- Job: upright shaft in a greased gear case, between two worm stages. A worm wheel near its top drives it; its own single-start right-handed worm drives a second wheel.
- Datum: height of the second wheel's axis, z = 0.
- Second wheel: 30 teeth, module 1, 20°, 32 mm over its tips, axis 21 mm from the shaft's.
- Ball bearings, 8 mm bore and 5 mm wide: from -18 to -13 and from 65 to 70. Their outer rings are pressed in, so the inner rings must slide on.
- Top wheel: 8 mm bore, rests at 41, reaches 64.7, held by a 3 mm cross pin at 54.
- Load: 40 N along the shaft either way, about 41 N mm of torque, up to 130 rpm.
- Quantity: 2,000 a year.

A worm of 12 mm pitch diameter follows from the 21 mm centre distance and the 30-tooth wheel. I cut it in one piece with the shaft, in C45, with a form tool on the lathe. A separate worm would need its own bore and pin.

The worm is 14 mm over its tips and 18 mm long. The wheel's tips reach into it over 2 × √(16² - 14²) = 15.5 mm, so the mesh never runs off an end. On both sides the shaft drops to 9.3 mm, just under the thread's 9.5 mm root, so the tool runs out freely.

The same 9.3 mm gives the shoulders that rest on the lower bearing and carry the top wheel. Both ends are ground to 7.99 mm, so that bearings and wheel slide on. Stress doesn't set these sizes: the worm's side load and its off-axis thrust together bend the neck to only about 5 MPa.

The part in FreeCAD (millimetres):

```python
"""Transmission shaft."""

import FreeCAD as App
import Part
from FreeCAD import Vector
from math import pi, radians, tan

O = Vector(0, 0, 0)
UP = Vector(0, 0, 1)
LEFT = Vector(-1, 0, 0)


def steps(start, *lands, edge=0.4):
    """A turned outline as (diameter, z), from lands (diameter, end), with its proud corners chamfered."""
    points = []
    for k, (d, end) in enumerate(lands):
        proud = [not 0 <= j < len(lands) or d - lands[j][0] > 4 * edge for j in (k - 1, k + 1)]
        points += [(d - 2 * edge, start), (d, start + edge)] if proud[0] else [(d, start)]
        points += [(d, end - edge), (d - 2 * edge, end)] if proud[1] else [(d, end)]
        start = end
    return points


def both_sides(half):
    """A plan outline from its +y half."""
    return [(x, -y) for x, y in half] + half[::-1]


bearing_fit = 0.01  # play on the diameter, with which the bearings' inner rings and the top wheel slide on
module = 1
pressure_angle = 20
tooth_pitch = pi * module
groove_floor = 3
wheel_d = 60
axle_z = groove_floor + wheel_d / 2
drive_z = 78
worm_d = 12
worm_length = 18
worm_neck = 9.3
worm_root_gap = 0.66
wheel_face = 8
case_top = 98
foot_bearing_z = 15
small_journal = 8 - bearing_fit
wheel_pin_z = drive_z + 9
upright_outline = steps(foot_bearing_z - axle_z, (small_journal, foot_bearing_z + 5 - axle_z), (worm_neck, -worm_length / 2),
                        (worm_d + 2 * module, worm_length / 2), (worm_neck, drive_z - wheel_face / 2 - axle_z),
                        (small_journal, case_top + 5 - axle_z))


def section(points):
    """A face in the XZ plane from its (x, z) corners."""
    corners = [Vector(x, 0, z) for x, z in points]
    return Part.Face(Part.makePolygon(corners + corners[:1]))


def spin(outline):
    """The solid turned about z from an outline of (diameter, z) with z rising."""
    low, high = outline[0][1], outline[-1][1]
    points = [(d / 2, z) for d, z in outline] + [(0, high), (0, low)]
    return section(points).revolve(O, UP, 360)


def cut_worm(shape):
    """A right-handed single start about z, with a gap on +x at z = 0."""
    root, rim = worm_d / 2 - 1.25 * module, worm_d / 2 + 1.2 * module
    gap = both_sides([(r, worm_root_gap / 2 + (r - root) * tan(radians(pressure_angle))) for r in (root, rim)])
    # one helix for each corner of the gap, joined by the floor, the flanks and the outside
    low_root, low_rim, high_rim, high_root = [
        Part.makeHelix(tooth_pitch, tooth_pitch, r).translated(Vector(0, 0, z)).Edges[0] for r, z in gap]
    end = section(gap)
    turn = Part.Solid(Part.makeShell([
        low_root.extrude(Vector(0, 0, gap[3][1] - gap[0][1])),
        low_rim.extrude(Vector(0, 0, gap[2][1] - gap[1][1])),
        Part.makeRuledSurface(low_root, low_rim),
        Part.makeRuledSurface(high_root, high_rim),
        end,
        end.translated(Vector(0, 0, tooth_pitch)),
    ]))
    if turn.Volume < 0:
        turn.reverse()
    turn = turn.rotated(O, UP, 45)
    for k in range(-4, 4):
        shape = shape.cut(turn.translated(Vector(0, 0, (k + 0.125) * tooth_pitch)))
    return shape


shaft = spin(upright_outline)
shaft = shaft.cut(Part.makeCylinder(3 / 2, 8, Vector(4, 0, wheel_pin_z - axle_z), LEFT))
shaft = cut_worm(shaft)

result = shaft
Part.show(result)
```
